- Holds a wrist motor on the flank of a robot's fork, with its face 42 outside the fork's flat cheek, where the belt needs it.
- Datum: motor axis on the cheek's surface; x toward the driven pulley, z outward.
- Motor: flange 100 square and 10 thick, pilot 95, four M6 holes on 115. It faces outward, and its body hangs through a window of 108 (x) × 118 (y) in the cheek.
- The cheek has M6 threads at x −6 and 34, y ±68.
- Belt setting: about 2 mm each way along x. An eccentric 28 across and 5 thick lies on the cheek, its middle at x 78, and pushes the mount away from the driven pulley.
- The pulley's rim starts at z 56.
- Belt pull up to about 1 kN, at z 69. The motor's heat has to reach the cheek.
- Yearly need: 200.

The belt pulls 69 above the cheek, so I want a stiff block, not a plate on pillars. Milled 6061 is stiff enough and leads the motor's heat into the cheek.

The block is 54 high: 42 of walls under a roof of 12. The roof ends 2 below the pulley's rim and gives the motor's M6 screws two diameters of thread. It has the 95 bore for the pilot.

Inside, the hollow matches the cheek's window, so the walls stand fully on metal. The side walls are 19 thick and hold the long screws. The front wall is 10, and its face at x 64 meets the eccentric. The rear stays open, with both corners cut back.

The four screw holes are 11 across for M6, which lets the mount slide 2.5 each way; wide washers bridge them. Clamped with 8 kN each at a friction of 0.15, they hold 4.8 kN against 1 kN of belt pull.

CAD program (build123d, mm):

```python
"""Motor mount. Lifts the J5 motor to its belt, and leads its heat into the fork; it slides on its wide holes.

The origin lies on the motor's axis at its flange face: z 0 here is z 42 from the cheek, and the cheek lies at z -42."""

import math
from collections import namedtuple
from build123d import *

Bolts = namedtuple("Bolts", "count pcd size start")
Motor = namedtuple("Motor", "square corner pilot bolts flange stator brake cap_d cap shaft_d shaft key")
LEAD_IN = 1
WRIST_MOTOR = Motor(100, 130, 95, Bolts(4, 115, 6, 45), 10, 135, 38, 56, 32, 24, 35, (8, 3.3))
PLATE_EDGE = 54
PLATE_SCREWS = [(x, y) for x in (-6, 34) for y in (-68, 68)]
J5_RISE, MOUNT_ROOF, MOUNT_EDGE, MOUNT_HOLE = 42, 12, 64, 11  # the J5 motor's mount
AXES = {"+X": (1, 0, 0), "-X": (-1, 0, 0), "+Y": (0, 1, 0), "-Y": (0, -1, 0), "+Z": (0, 0, 1), "-Z": (0, 0, -1)}
DOWN = (Align.CENTER, Align.CENTER, Align.MAX)
CUT = Mode.SUBTRACT


def facing(way, x=0, y=0, z=0):
    """The face at that point which looks that way."""
    return Plane((x, y, z), (0, 1, 0) if "X" in way else (1, 0, 0), AXES[way])


def polar(r, angle):
    return r * math.cos(math.radians(angle)), r * math.sin(math.radians(angle))


def ring(face, bolts):
    return [face.location * Pos(*polar(bolts.pcd / 2, bolts.start + 360 * k / bolts.count)) for k in range(bolts.count)]


def spots(face, points):
    return [face.location * Pos(*p) for p in points]


def corners(points):
    """A closed outline as (start, middle or None, end) for each corner; a third number rounds it, or chamfers it if negative."""
    out = []
    for before, here, after in zip([points[-1], *points[:-1]], points, [*points[1:], points[0]]):
        at, size = Vector(*here[:2]), here[2] if len(here) > 2 else 0
        a, b = ((Vector(*p[:2]) - at).normalized() for p in (before, after))
        half = math.radians(a.get_angle(b)) / 2
        leg = size / math.tan(half) if size > 0 else -size
        middle = at + (a + b).normalized() * size * (1 / math.sin(half) - 1) if size > 0 else None
        out.append((at + a * leg, middle, at + b * leg))
    return out


def outline(points):
    """The face inside such an outline."""
    turns, edges = corners(points), []
    for (start, middle, end), (following, _, _) in zip(turns, [*turns[1:], turns[0]]):
        if (end - start).length > 1e-6:
            edges.append(Edge.make_line(start, end) if middle is None else Edge.make_three_point_arc(start, middle, end))
        if (following - end).length > 1e-6:
            edges.append(Edge.make_line(end, following))
    face = Face(Wire(edges))
    return face if face.normal_at().Z > 0 else -face


def turned(profile, at=Plane.XY, mode=Mode.ADD):
    """Revolves (radius, height) about the normal of a face."""
    revolve(Plane(at.origin, at.x_dir, -at.y_dir) * outline(profile), Axis(at.origin, at.z_dir), mode=mode)


def plan_slab(points, z0, z1, taper=0, mode=Mode.ADD):
    """An outline in (x, y), from z0 to z1."""
    face = Pos(0, 0, z0) * outline(points)
    extrude(face if z1 > z0 else -face, abs(z1 - z0), taper=taper, mode=mode)


def seat(face, d, depth, lead=LEAD_IN):
    """A bore with its lead-in."""
    turned([(0, 0), (d / 2 + lead, 0), (d / 2, -lead), (d / 2, -depth), (0, -depth)], face, CUT)


def holes(places, d, depth, above=0):
    with Locations(*[p * Pos(0, 0, above) for p in places]):
        Cylinder(d / 2, depth + above, align=DOWN, mode=CUT)


def both_sides(half):
    """An outline from its left half."""
    return [*half, *[(p[0], -p[1], *p[2:]) for p in half[::-1]]]


MOTOR_WINDOW = (108, 118)
MOTOR_PLATE_OUTLINE, MOUNT_OUTLINE = (both_sides([(edge, 78, 8), (-22, 78, 8), (-54, 50, 8)]) for edge in (PLATE_EDGE, MOUNT_EDGE))
MOUNT_ROOM = both_sides([(MOTOR_WINDOW[0] / 2, MOTOR_WINDOW[1] / 2, 11), (-70, MOTOR_WINDOW[1] / 2, 11)])

with BuildPart() as mount:
    plan_slab(MOUNT_OUTLINE, -J5_RISE, MOUNT_ROOF)
    plan_slab(MOUNT_ROOM, -J5_RISE, 0, mode=CUT)
    top = Plane.XY.offset(MOUNT_ROOF)
    seat(facing("-Z"), WRIST_MOTOR.pilot, MOUNT_ROOF)
    holes(ring(top, WRIST_MOTOR.bolts), 6, MOUNT_ROOF)
    holes(spots(top, PLATE_SCREWS), MOUNT_HOLE, MOUNT_ROOF + J5_RISE)

result = mount.part
```
